The head of an erhu leans back and ends in a pale ornament, broader than the neck and reaching out to the rear. This is that ornament.

- It stands on an oval face of 26 × 32 mm, long axis front to rear, and must match its outline there.
- A 6 mm dowel stands 4.5 mm out of that face, 3 mm in front of the oval's centre, and locates it.
- It is the highest point of the instrument, so it meets door frames and hands: no sharp edges, no paint that chips.
- It should be light, being some 800 mm above the player's thigh.
- Quantity: 3,000 a year, all alike.

The flared, off-centre shape would need routing from two sides, and 3,000 alike a year justify a small mould. I use ivory-coloured ABS, coloured right through.

From the 26 × 32 mm foot the cap widens to 38 × 50 mm in 5 mm of height and reaches 16.5 mm beyond the foot at the rear. A 1 mm rim and a low crown bring it to 7.2 mm. Both edges of the rim have a 0.5 mm round, since hands would find them sharp without it, above all the lower one, which would be nearly square at the rear. The mould splits round the middle of the rim, the widest place, so both halves pull straight off. A split under the rim would be no wider and would leave its flash on that lower edge.

A core from below saves weight, leaving 2 mm of wall at the foot and 2.2 mm of roof. Inside it a boss holds the dowel in a socket 5 mm deep, with at least 0.3 mm of play for glue. Core and boss have 1 degree of draft.

The core can't reach under the rear overhang, which stays about 5 mm thick and may sink a little. I accept that on an ornament.

The model, in CadQuery:

```python
"""Head cap. z runs up from the face it stands on, and y (the drop) toward the rear.
The origin lies in that face, 1 mm in front of the oval's centre."""

from math import radians, tan
import cadquery as cq

GLUE = 0.3  # least play of the socket round the dowel, on the diameter
DRAFT = 1  # of moulded walls
RING_OVAL = (13, 16)
RING_DROP = 1
CAP = [(0, 0, *RING_OVAL), (2, 0.5, 13.5, 17), (4, 3.5, 16, 20.5), (5, 7.5, 19, 25)]  # height, drop, half axes
CAP_RIM, CAP_CROWN = 1, [(0, 0), (0.8, 1.5), (1.2, 5)]  # rise, step inward
CAP_ROUND = 0.5  # of both edges of the rim; the mould splits between them
CAP_WALL = 2
DOWEL_D = 6
DOWEL_RISE = 2


def oval_loft(rows):
    """Loft through ovals given as height, drop, half axes."""
    ovals = [
        cq.Wire.makeEllipse(a, b, cq.Vector(0, RING_DROP + drop, z), cq.Vector(0, 0, 1), cq.Vector(1, 0, 0))
        for z, drop, a, b in rows
    ]
    return cq.Workplane(obj=cq.Solid.makeLoft(ovals))


rim_z, rim_drop, rim_a, rim_b = CAP[-1]
crown = [(rim_z + CAP_RIM + rise, rim_drop, rim_a - step, rim_b - step) for rise, step in CAP_CROWN]
cap = oval_loft(CAP).union(oval_loft([CAP[-1], crown[0]])).union(oval_loft(crown))
rim = cap.faces(cq.NearestToPointSelector((0, RING_DROP + rim_drop, rim_z + CAP_RIM / 2)))
cap = rim.edges("<Z or >Z").fillet(CAP_ROUND)  # its lower and upper edge, without the seam

# cored out round a boss for the dowel
core = oval_loft(
    [(z, 0, *(half - CAP_WALL - z * tan(radians(DRAFT)) for half in RING_OVAL)) for z in (0, rim_z)]
)
dowel_plane = cq.Workplane("XY", origin=(0, -DOWEL_RISE, 0))
boss = dowel_plane.circle(DOWEL_D / 2 + 2).extrude(rim_z, taper=-DRAFT)
socket = dowel_plane.circle((DOWEL_D + GLUE) / 2 + rim_z * tan(radians(DRAFT))).extrude(rim_z, taper=DRAFT)

result = cap.cut(core).union(boss).cut(socket)
```
